- Job: one of two removable legs that a 116 g toy quadcopter stands and lands on. 600,000 a year, the same piece for left and right.
- Datum: floor z 0, body centre x 0, y 0.
- Body: two flat seats at z 30.9, 6.2 mm wide, on the diagonals, from 35.7 to 52.9 mm out.
- Peg holes: 2.7 mm across, 3.5 mm deep, at (27.4, 27.4) and (27.4, -27.4).
- Holes for 1.4 x 6 mm screws from below: (32.8, 32.8) and (31.4, -31.4).
- Keep x under 20 free for a battery door and a camera.
- Worst landing: 1 m/s on one skid, 58 mJ. Hard floors, 5 to 35 °C.
- Owners replace it at home.

A landing leg should give rather than crack, so I choose PP, injection moulded. A solid bar would be heavy and would sink as it cools. The section is a channel instead: a 1.1 mm web with 0.85 mm flanges, 2.9 mm deep, and three cross ribs in the runner.

Runner, two legs and two feet are one piece. The legs lean outward by 9 degrees, which widens the stance and lets them flex. The flanges are deeper inside the heel, where a leg bends most. The runner is flat for 46 mm and then turns up into the legs.

Each foot has a 2.54 mm peg, 3 mm long, and a 1.6 mm screw hole. The peg has less play than the screw, so it takes side loads first, and the screw mainly holds the foot up. The screw holes follow the body's unequal positions, so the skid cannot be screwed on across the nose or tail. Whether it survives the 58 mJ landing is to be tested.

The model, in CadQuery:

```python
"""Skid."""

import math
import cadquery as cq

DRAFT = 0.6
CLEAR_D = 1.6
SKID_TOP_Z, SKID_H, SKID_WEB, SKID_FLANGE, SKID_FOOT_W = 30.9, 2.9, 1.1, 0.85, 6.2
SKID_PATH = [(34, 34, SKID_FOOT_W), (38, 36.9, 6.2), (42, 37.2, 6.2), (46, 33.8, 5.8), (48.8, 27.6, 5), (50.4, 17.5, 4.4), (48.3, 8.7, 3.8), (46.1, 0, 3.4)]
LEG_HEADING, LEG_START, LEG_LEAN, HEEL_R, KNEE_R = 20, 44.9, 9, 2.2, 3
HEEL_GUSSET_R = 5  # the flanges are deeper inside the heel
RUNNER_FLAT, RUNNER_R = 23, 34
SKID_PEG_U, SKID_PEG_D, SKID_PEG_L = 38.8, 2.6, 3
SKID_SCREW_U = {45: 46.4, 135: 44.4, 225: 46.4, 315: 44.4}  # unequal, so that a skid fits one way only
SKID_RIBS = (27.6, 0, -27.6)
FAR = 200


def tan(degrees):
    return math.tan(math.radians(degrees))


def turned(angle, u, v, *z):
    """A point of the arm at that angle, in the body's x and y."""
    a = math.radians(angle)
    return (u * math.cos(a) - v * math.sin(a), u * math.sin(a) + v * math.cos(a), *z)


def posts(places, d, end, root):
    """Round posts or holes, d across at the height end, that widen toward the height root."""
    height = abs(root - end)
    direction = cq.Vector(0, 0, 1 if root > end else -1)
    cone = cq.Solid.makeCone(d / 2, d / 2 + height * tan(DRAFT), height, cq.Vector(0, 0, 0), direction)
    return cq.Workplane(origin=(0, 0, end)).pushPoints(places).eachpoint(lambda loc: cone.moved(loc), True)


def block(x0, x1, y0, y1, z0, z1):
    return cq.Workplane().box(x1 - x0, y1 - y0, z1 - z0, centered=False).translate((x0, y0, z0))


def skid_plan(inset, z):
    """The outline of a whole skid, seen from above, at the height z."""
    path = [cq.Vector(x, y, 0) for x, y, _ in SKID_PATH]
    ends = [cq.Vector(*turned(45, 1, 0, 0)), cq.Vector(0, -1, 0)]
    shares = [0.0]
    for a, b in zip(path, path[1:]):
        shares.append(shares[-1] + (b - a).Length)
    line = cq.Edge.makeSpline(path, ends, parameters=shares, scale=False)
    toe = cq.Vector(*turned(45, SKID_PEG_U, 0, 0))
    splines, lines, sides = [], [], []
    for side in (1, -1):
        points = [
            p + line.tangentAt(s, mode="parameter").cross(cq.Vector(0, 0, side)) * (row[2] / 2 - inset)
            for p, s, row in zip(path, shares, SKID_PATH)
        ]
        splines.append(cq.Edge.makeSpline(points, ends, scale=False))
        sides.append(points[0] + toe - path[0])
        lines.append(cq.Edge.makeLine(points[0], sides[-1]))
    arc = cq.Edge.makeThreePointArc(sides[0], toe - ends[0] * (SKID_FOOT_W / 2 - inset), sides[1])
    half = [splines[0], lines[0], arc, lines[1], splines[1]]
    outline = cq.Wire.assembleEdges(half + [edge.mirror("XZ") for edge in reversed(half)])
    return outline.moved(cq.Location(cq.Vector(0, 0, z)))


def under_skid(depth):
    """All that lies more than depth under the upper face of foot, leg and runner."""
    heel = LEG_START - depth * tan(45 - LEG_LEAN / 2)
    top = SKID_TOP_Z - depth
    leg = (
        cq.Workplane(cq.Plane((0, 0, 0), turned(LEG_HEADING, 1, 0, 0), turned(LEG_HEADING, 0, -1, 0)))
        .polyline([(0, -5), (heel + (top + 5) * tan(LEG_LEAN), -5), (heel, top), (0, top)])
        .close()
        .extrude(FAR / 2, both=True)
        .edges(cq.selectors.NearestToPointSelector(turned(LEG_HEADING, heel, 0, top)))
        .fillet(HEEL_R - depth if depth <= SKID_WEB else HEEL_GUSSET_R + SKID_H - depth)
    )

    # the runner turns up toward the leg
    def bow(degrees):
        a, r = math.radians(degrees), RUNNER_R + depth
        return (RUNNER_FLAT + r * math.sin(a), SKID_H - depth + r * (1 - math.cos(a)))

    runner = (
        cq.Workplane("YZ")
        .moveTo(*bow(0))
        .threePointArc(bow(22.5), bow(45))
        .lineTo(bow(45)[0], -6)
        .lineTo(RUNNER_FLAT, -6)
        .close()
        .extrude(FAR / 2)
    )
    return (
        leg.union(runner)
        .intersect(block(10, 70, RUNNER_FLAT, 43, -5.5, SKID_TOP_Z + 1))
        .edges("%ELLIPSE")
        .edges("<Z")
        .fillet(KNEE_R + depth)
        .union(block(10, 70, 0, RUNNER_FLAT, -5.5, SKID_H - depth))
        .mirror("XZ", union=True)
    )


def skid_band(inset):
    """The skid's outline, drafted from the runner up to the feet."""
    spread = (SKID_TOP_Z + 2) * tan(DRAFT) / 2
    band = cq.Solid.makeLoft([skid_plan(inset - spread, -1), skid_plan(inset + spread, SKID_TOP_Z + 1)], True)
    return cq.Workplane(obj=band)


pegs = [turned(angle, SKID_PEG_U, 0) for angle in (45, 315)]
screws = [turned(angle, SKID_SCREW_U[angle], 0) for angle in (45, 315)]
ribs = (
    cq.Workplane(origin=(49, 0, -2))
    .pushPoints([(0, y) for y in SKID_RIBS])
    .box(14, 0.8, SKID_H + 3, centered=(True, True, False))
)
channel = (
    skid_band(SKID_FLANGE)
    .intersect(under_skid(SKID_WEB))
    .cut(ribs)
    .cut(posts(pegs, SKID_PEG_D + 0.4, SKID_TOP_Z - SKID_H + 0.4, SKID_TOP_Z))
)
screw_holes = (
    cq.Workplane(origin=(0, 0, SKID_TOP_Z - SKID_WEB - 0.1))
    .pushPoints(screws)
    .circle(CLEAR_D / 2)
    .extrude(SKID_WEB + 1.1)
)
skid = (
    skid_band(0)
    .intersect(under_skid(0))
    .cut(under_skid(SKID_H))
    .cut(channel)
    .union(posts(pegs, SKID_PEG_D - 0.06, SKID_TOP_Z + SKID_PEG_L, SKID_TOP_Z))
    .edges(">Z")
    .chamfer(0.3)
    .cut(posts(pegs, 1.3, SKID_TOP_Z + 1, SKID_TOP_Z - SKID_H))
    .cut(screw_holes)
)

result = skid
```
